Live solder joints on a small circuit board lie just under a metal roof. This part keeps the two apart in a 1,500 V test.

Zero is the board's top face; y runs back from the front of the plug's nose, in mm.
- Board: 0.8 thick, from y 2.9 to 29.5; 9.2 wide up to y 17, then 10.4.
- Contact pins: two rows at y 4.7 and 6.0, standing 0.2 proud, out to x ±3.57.
- Fork contacts for the wires: eight more live joints, at y 19.7, 22.1, 26.2 and 27.6, out to x ±3.45. Their pins end flush with the board's top.
- Roof: 0.2 above the board from y 16 to 28.9, 0.55 above it elsewhere and in a dimple, 2.0 across at its mouth, over each fork's joint.
- Side walls by the pins: about 10.1 apart. Free pockets beside the board there run from y 2.6 to 8.3 and reach down to -1.5.
- It is trapped between board and roof, and carries no load.
- V-0, up to 60 °C, 300,000 a year.

Only 0.2 is free over about half of the board, which calls for film rather than a moulding. Polycarbonate film of 0.2, V-0 grade, fills that gap and holds a crease. It is cut flat on a steel-rule die, the cheapest tool for a plain outline, and folded when it is fitted.

The rear part lies on the board. Ahead of y 15.9 the film steps up 0.35 through two 30° bends. Its underside then clears the 0.2 pins by 0.15, and its top just meets the higher roof.

The metal walls are closest beside the pins. Two skirts, from y 2.9 to 8.0, hang there 0.1 off the board's edges. They end 1.4 below its top face, so they cover the whole edge and 0.6 more. Creases have an inside radius of 0.2, one film thickness.

CAD program (FreeCAD, mm):

```python
"""Foil. It lies on z = 0 at the rear and steps up over the contacts' pins, where two skirts hang down beside the board."""

from math import cos, radians, sin
import FreeCAD as App
import Part
from FreeCAD import Vector

TOP = 9.3
PLAY = 0.1
STEP_Y = 15.2
CORNER_R = 0.5
FLANGE_T = 0.8
ROOF_Z = 8.3
THIN_Z = 8.65
BOARD_W, BOARD_NOSE_W, BOARD_Y0, BOARD_STEP_Y, BOARD_Y1 = 10.4, 9.2, 2.9, 17.0, 29.5  # 1.4 of creepage from each pad to the shell
FOIL_T, CREASE_R, JOG, SKIRT_Y, SKIRT_Z = 0.2, 0.2, 30, 8.0, 6.7
FOIL_Z = ROOF_Z - FOIL_T


def symmetric(half):
    return half + [(-x, y) for x, y in reversed(half)]


def board_half(nose_x):
    """The right half of the outline of board and foil."""
    return [(nose_x, BOARD_Y0), (nose_x, BOARD_STEP_Y), (BOARD_W / 2, BOARD_STEP_Y + 1), (BOARD_W / 2, BOARD_Y1)]


FOIL_RISE, CREASE_X = THIN_Z - ROOF_Z, BOARD_NOSE_W / 2 + PLAY - CREASE_R
JOG_Y, JOG_FLAT = STEP_Y + FLANGE_T - PLAY, (FOIL_RISE - (2 * CREASE_R + FOIL_T) * (1 - cos(radians(JOG)))) / sin(radians(JOG))
JOG_L, SKIRT_L = (2 * CREASE_R + FOIL_T) * sin(radians(JOG)) + JOG_FLAT * cos(radians(JOG)), FOIL_Z + FOIL_RISE - CREASE_R - SKIRT_Z

outer_r = CREASE_R + FOIL_T


def profile(*pieces):
    """A face bounded by lines (two points) and arcs (three points)."""
    curves = [Part.Arc(*p) if len(p) == 3 else Part.LineSegment(*p) for p in pieces]
    return Part.Face(Part.Wire([c.toShape() for c in curves]))


def lower(r, angle):
    """A point on the lower bend of the jog."""
    a = radians(angle)
    return Vector(-BOARD_W, JOG_Y - r * sin(a), outer_r - r * cos(a))


def upper(r, angle):
    """A point on the upper bend of the jog."""
    a = radians(angle)
    return Vector(-BOARD_W, JOG_Y - JOG_L + r * sin(a), FOIL_RISE - CREASE_R + r * cos(a))


def crease(r, angle):
    """A point on the bend between foil and skirt."""
    a = radians(angle)
    return Vector(CREASE_X + r * sin(a), BOARD_Y0, FOIL_RISE - CREASE_R + r * cos(a))


# The stepped sheet: along its underside to the front, then back along its top
rear_bottom = Vector(-BOARD_W, BOARD_Y1, 0)
rear_top = Vector(-BOARD_W, BOARD_Y1, FOIL_T)
front_bottom = Vector(-BOARD_W, BOARD_Y0, FOIL_RISE)
front_top = Vector(-BOARD_W, BOARD_Y0, FOIL_RISE + FOIL_T)
sheet = profile(
    (rear_bottom, lower(outer_r, 0)),
    (lower(outer_r, 0), lower(outer_r, JOG / 2), lower(outer_r, JOG)),
    (lower(outer_r, JOG), upper(CREASE_R, JOG)),
    (upper(CREASE_R, JOG), upper(CREASE_R, JOG / 2), upper(CREASE_R, 0)),
    (upper(CREASE_R, 0), front_bottom),
    (front_bottom, front_top),
    (front_top, upper(outer_r, 0)),
    (upper(outer_r, 0), upper(outer_r, JOG / 2), upper(outer_r, JOG)),
    (upper(outer_r, JOG), lower(CREASE_R, JOG)),
    (lower(CREASE_R, JOG), lower(CREASE_R, JOG / 2), lower(CREASE_R, 0)),
    (lower(CREASE_R, 0), rear_top),
    (rear_top, rear_bottom),
).extrude(Vector(2 * BOARD_W, 0, 0))

points = [Vector(x, y, -TOP) for x, y in symmetric(board_half(CREASE_X))]
outline = Part.Face(Part.makePolygon(points + points[:1])).extrude(Vector(0, 0, 2 * TOP))
rear_corners = [
    e
    for e in outline.Edges
    if all(abs(v.Y - BOARD_Y1) < 1e-6 for v in e.Vertexes) and abs(e.Vertexes[0].X - e.Vertexes[-1].X) < 1e-6
]
outline = outline.makeFillet(CORNER_R, rear_corners)

down = Vector(0, 0, -SKIRT_L)
skirt = profile(
    (crease(CREASE_R, 0), crease(CREASE_R, 45), crease(CREASE_R, 90)),
    (crease(CREASE_R, 90), crease(CREASE_R, 90) + down),
    (crease(CREASE_R, 90) + down, crease(outer_r, 90) + down),
    (crease(outer_r, 90) + down, crease(outer_r, 90)),
    (crease(outer_r, 90), crease(outer_r, 45), crease(outer_r, 0)),
    (crease(outer_r, 0), crease(CREASE_R, 0)),
).extrude(Vector(0, SKIRT_Y - BOARD_Y0, 0))

mirrored_skirt = skirt.mirror(Vector(0, 0, 0), Vector(1, 0, 0))
result = sheet.common(outline).multiFuse([skirt, mirrored_skirt]).removeSplitter()
Part.show(result)
```
